- Seat for one rotor motor at the end of a drone's arm.
- Datum: the motor's axis, at the face it stands on; x points outward along the arm.
- Motor: base 36 mm across and 5 mm thick, with four M3 threads on a 25 mm circle at 45° to the arm.
- Carried between two upright side plates, each 3 mm thick, with inner faces 30 mm apart. Each has two 3.4 mm holes, at x = −15 and −2.5 mm, 4 mm behind the motor's face, and ends level with that face.
- Motor pull 68 N and torque 1.72 N m at the peak, with constant vibration.
- Outdoors, dry.
- 320 a year.

The side plates can only hold this piece through its edges, and that sets the thickness. An M3 thread at mid-depth of an 8 mm plate has 2.5 mm of metal on either side. There are two such threads in each edge, 6 mm deep, and they pass clear of the motor's screw holes.

It is milled from 7075-T6, black anodised. The width is 30 mm to fill the gap, so the 36 mm motor base overhangs 3 mm a side. The length is 40 mm, which supports the base fully along the arm.

Four 3.4 mm holes take M3 × 12 screws from behind: 8 mm through the plate and 4 into the motor. There is a 10 mm hole in the middle.

The model, in build123d:

```python
"""Motor plate."""

from math import cos, radians, sin
from build123d import *

PITCH = {2: 0.4, 2.5: 0.45, 3: 0.5, 4: 0.7, 5: 0.8, 6: 1}
CLEAR = {2.5: 2.9, 3: 3.4, 4: 4.5}
ARM_W = 30
SEAT_L, SEAT_T, SEAT_HOLE, SEAT_SCREWS = 40, 8, 10, (-15, -2.5)
MOTOR_PCD = 25
BASE = (Align.CENTER, Align.CENTER, Align.MIN)
Y = Vector(0, 1, 0)
SIDES = (1, -1)


def polar(radius, angle):
    return radius * cos(radians(angle)), radius * sin(radians(angle))


def ring(diameter, count, start):
    return [polar(diameter / 2, start + 360 * k / count) for k in range(count)]


MOTOR_SCREWS = ring(MOTOR_PCD, 4, 45)


def hole(d, depth, along, *points):
    with Locations(*[Location(Plane(p, z_dir=along)) for p in points]):
        Cylinder(d / 2, depth, align=BASE, mode=Mode.SUBTRACT)


def tapped(d, depth, along, *points):
    """A blind thread at its major diameter, with two pitches of core hole below it."""
    hole(d - PITCH[d], depth + 2 * PITCH[d], along, *points)
    hole(d, depth, along, *points)


with BuildPart() as plate:
    with BuildSketch():
        RectangleRounded(SEAT_L, ARM_W, 1.5)
        with Locations(*MOTOR_SCREWS):
            Circle(CLEAR[3] / 2, mode=Mode.SUBTRACT)
        Circle(SEAT_HOLE / 2, mode=Mode.SUBTRACT)
    extrude(amount=-SEAT_T)
    for side in SIDES:
        tapped(3, 6, -side * Y, *[(x, side * ARM_W / 2, -SEAT_T / 2) for x in SEAT_SCREWS])

result = plate.part
```
